Background: this body holds the outlet valve of an acid dispenser and carries the spout's valve on its far end. It lies horizontally. Distances run outward from its inner end face.

- Block: M10 x 1 port, surface at 11.2 mm; the end face presses on a 4.3 x 9 mm washer.
- Seat: ring 6.35 mm diameter, 2 mm thick, flush with the end face, to be held firmly.
- Ball: 5 mm, centre at 3.7 when shut; lift 1 mm, with flow past it.
- Spring: 3.9 mm outside, from 5.6 to 14.6.
- Spout valve: 7.0 mm socket from 23.7 to 36.8, then a 2.5 mm passage. A clip 1.8 mm thick crosses between 26.2 and 28.2, its prongs 5.4 mm apart.
- Tightened with a socket key.
- 2.5 bar, pushing the spout valve off with 10 N.
- Concentrated acids, no metals leached, 15 to 40 °C.
- Yearly need: 3,000.

It must resist acid yet hold a thread and a pressed seat. PCTFE does both and is stiffer than PTFE. I turn it from bar and mill the hexagon and notches.

The seat presses into a 6.25 mm bore, 0.1 mm tight. Behind it a 5.7 mm chamber narrows to a 4.3 mm spring pocket, and the edge of that step stops the ball after 1 mm. A ball on a round edge would shut the passage, so three 2 mm notches run past it to a depth of 8.5 mm.

Outside, the M10 x 1 thread ends in a 2 mm relief, followed by a hexagon 10 mm across flats and 5 mm long. The spigot is 7.08 mm in diameter, 0.08 mm tight in its socket, with a tapered end to start it.

The clip's groove is 2 mm wide and 5.4 mm across its root. Round the 2.5 mm passage that leaves 1.45 mm of wall, or 18 mm², so the 10 N causes under 0.6 MPa.

CAD program (CadQuery, mm):

```python
"""Outlet body, drawn upright: z = 0 is its inner end face, and Z runs outward."""

import math

import cadquery as cq

TIGHT = 0.1
SPIGOT_TIGHT = 0.08
RELIEF = 2
BLOCK_D = 38
PASSAGE = 2.5
VALVE_M = 10
VALVE_ROOT = 8.5
VALVE_DEPTH = 12
BALL_D = 5
SEAT_D = 6.35
SEAT_H = 2
BALL_RISE = 1.7
OUTLET_LIFT = 1
WASHER = 0.8
CAGE_D = 8.8
SPRING_FITTED = 9
SPRING_SEAT = 1.9
GRIP_FLATS = 10
GRIP_FROM = 13.5
GRIP_TO = 18.5
POCKET_D, NOTCHES, NOTCH_D, NOTCH_PCD, NOTCH_DEPTH = 4.3, 3, 2, 3.9, 8.5
SPIGOT_D, SPIGOT_END, CLIP_X, CLIP_T, CLIP_ROOT = 7, 44, 34, 2, 5.4
OUTLET_X = BLOCK_D / 2 - VALVE_DEPTH + WASHER
SPRING_AT = SEAT_H + BALL_RISE + SPRING_SEAT
CHAMBER = SEAT_H + BALL_RISE + OUTLET_LIFT + (BALL_D**2 - POCKET_D**2) ** 0.5 / 2
CLIP_AT = CLIP_X - OUTLET_X
OUTLET_L = SPIGOT_END - OUTLET_X
VALVE = [(8.2, 0), (CAGE_D, 0.3), (CAGE_D, 2.2), (VALVE_M, 2.8), (VALVE_M, GRIP_FROM - RELIEF), (VALVE_ROOT, GRIP_FROM - RELIEF),
         (VALVE_ROOT, GRIP_FROM)]
SPIGOT = [(SPIGOT_D + SPIGOT_TIGHT, GRIP_TO), (SPIGOT_D + SPIGOT_TIGHT, CLIP_AT), (CLIP_ROOT, CLIP_AT), (CLIP_ROOT, CLIP_AT + CLIP_T),
          (SPIGOT_D + SPIGOT_TIGHT, CLIP_AT + CLIP_T), (SPIGOT_D + SPIGOT_TIGHT, OUTLET_L - 1), (6.2, OUTLET_L)]
OUTLET_SEAT_BORE = [(SEAT_D + 0.2, 0), (SEAT_D - TIGHT, 0.3), (SEAT_D - TIGHT, SEAT_H)]
OUTLET_BORES = [(BALL_D + 0.7, CHAMBER), (POCKET_D, SPRING_AT + SPRING_FITTED), (PASSAGE, OUTLET_L)]  # diameter and depth


def spin(points):
    """Revolves a contour of (diameter, height), closed on its axis, about Z."""
    contour = [(0, points[0][1]), *[(d / 2, z) for d, z in points], (0, points[-1][1])]
    return cq.Workplane("XZ").polyline(contour).close().revolve(360, (0, 0, 0), (0, 1, 0))


# A hexagon takes the socket key
grip = (
    cq.Workplane("XY", origin=(0, 0, GRIP_FROM))
    .polygon(6, GRIP_FLATS / math.cos(math.pi / 6))
    .extrude(GRIP_TO - GRIP_FROM)
)

body = spin(VALVE).union(grip).union(spin(SPIGOT)).cut(spin(OUTLET_SEAT_BORE))
for d, depth in OUTLET_BORES:
    body = body.cut(cq.Workplane("XY").circle(d / 2).extrude(depth))

notches = (
    cq.Workplane("XY")
    .polarArray(NOTCH_PCD / 2, 0, 360, NOTCHES)
    .circle(NOTCH_D / 2)  # lets liquid past the ball at its full lift
    .extrude(NOTCH_DEPTH)
)

result = body.cut(notches)
```
